A stepper's front bearing must be held without end play, whatever its stacks measure; this ring does the holding. Distances are from the bearing's front face, outwards.
- Spring: a wave washer on the bearing, 12.7 mm outside, 10 mm inside, 0.25 mm thick when flat. It gives 28 N at 0.27 mm.
- Housing: a 13 mm bore up to 0.45 mm, then a 14 mm hole to the housing's face at 5.75 mm. The hole has an M14 x 0.5 thread from 1.25 mm outwards.
- A 6 mm screw turns in the middle and sticks out about 90 mm, so the tool must go over it.
- The setting must be repeatable to about 0.01 mm without measuring, with 0.5 mm of travel in reserve.
- Thrust is up to 35 N.
- It must stay inside the housing's face. One per motor, 1,500 motors a year.

The fine thread does the measuring. The fitter runs the ring in until the washer is flat at 0.25 mm, then turns it back 15°. With 0.5 mm pitch that is 0.02 mm, which sets the 0.27 mm at which the washer gives 28 N. Medium threadlocker, put on the ring's thread before it goes in, then hardens and keeps it from turning. Under more thrust the washer goes flat and the ring itself stops the bearing.

The ring is turned from 303 stainless steel, with nose and thread cut in one chucking so that the nose presses squarely.

It is 5 mm long. The nose, 12.8 mm across and 1.5 mm long, passes the unthreaded end of the hole and enters the 13 mm bore. It leaves 0.5 mm to go further in. The other 3.5 mm is thread, and the ring ends 0.5 mm inside the housing's face.

A 7 mm bore clears the screw by 0.5 mm all round. Two pin holes, 1.5 mm across, 2 mm deep and 10.2 mm apart, take a tubular driver that slides over the screw.

The model, in FreeCAD:

```python
"""Preload ring. z = 0 bears on the wave washer."""

import FreeCAD as App
import Part
from FreeCAD import Vector

LEAD_IN = 0.3
M14_FINE = (14, 0.5)  # of the preload ring
RING_L, RING_BORE, RING_NOSE_D, RING_NOSE_L = 5, 7, 12.8, 1.5
RING_PIN_D, RING_PIN_R, RING_PIN_H = 1.5, 5.1, 2  # for a tubular pin driver that goes over the screw
RING_PINS = [(-RING_PIN_R, 0), (RING_PIN_R, 0)]


def rims(part, diameter, z):
    """The round edges of that diameter at that height."""
    return [e for e in part.Edges if isinstance(e.Curve, Part.Circle) and abs(2 * e.Curve.Radius - diameter) < 1e-3 and abs(e.Curve.Center.z - z) < 1e-3]


nose = Part.makeCylinder(RING_NOSE_D / 2, RING_NOSE_L)
body = Part.makeCylinder(M14_FINE[0] / 2, RING_L - RING_NOSE_L, Vector(0, 0, RING_NOSE_L))
ring = nose.fuse(body).removeSplitter()
ring = ring.makeChamfer(LEAD_IN, rims(ring, RING_NOSE_D, 0) + rims(ring, M14_FINE[0], RING_NOSE_L) + rims(ring, M14_FINE[0], RING_L))
ring = ring.cut(Part.makeCylinder(RING_BORE / 2, RING_L + 2, Vector(0, 0, -1)))
for x, y in RING_PINS:
    ring = ring.cut(Part.makeCylinder(RING_PIN_D / 2, RING_PIN_H + 1, Vector(x, y, RING_L - RING_PIN_H)))

result = ring
Part.show(result)
```
